- Keeps a 620 g battery pack from rattling in the bay of a robot vacuum, and takes up differences in the pack's height.
- The pack's top is flat, 138.5 by 46.5 mm. It goes in from below and rests on a screwed cover.
- The bay's ceiling has a recess 101.5 by 31.5, corner radius 3, 0.7 deep. Its bottom lies 2.0 above the pack.
- The part must stay in that recess when the pack is changed.
- The cover's two screws must still close by hand.
- The pack can get warm while charging.
- Quantity: 50,000 a year.

The gap is only 2.0 and varies with each pack's sleeve and cells, so something soft has to fill it and still push. A moulded spring finger would need more height.

I use foam 3 thick. Closed in, it is squeezed by 1.0, a third of its thickness, so a pack that is a few tenths short is still held. Its area is 100 x 30 = 3,000 mm². A soft grade that gives 5 kPa at this squeeze presses with 15 N, more than twice the pack's weight of 6 N and little for two screws to close against. The pad stays squeezed against a pack that gets warm, so the foam must be a polyurethane with a low compression set; polyethylene or EVA foam would slowly stay flat there and let the pack rattle.

The outline leaves 0.75 all round in the recess, with the same corner radius of 3. The pad is glued in, and the recess holds it sideways while the glue sets. It is a plain flat shape, so it is cut from sheet on a steel-rule die.

The part in FreeCAD (millimetres):

```python
"""Battery pad."""

import FreeCAD as App
import Part
from FreeCAD import Vector

PACK_PAD = (100, 30, 3)
CORNER_RADIUS = 3

width, length, height = PACK_PAD

pad = Part.makeBox(width, length, height, Vector(-width / 2, -length / 2, 0))
upright_edges = [e for e in pad.Edges if abs(e.CenterOfMass.z - height / 2) < 1e-6
                 and e.BoundBox.ZLength > height / 2]
pad = pad.makeFillet(CORNER_RADIUS, upright_edges)

result = pad
Part.show(result)
```
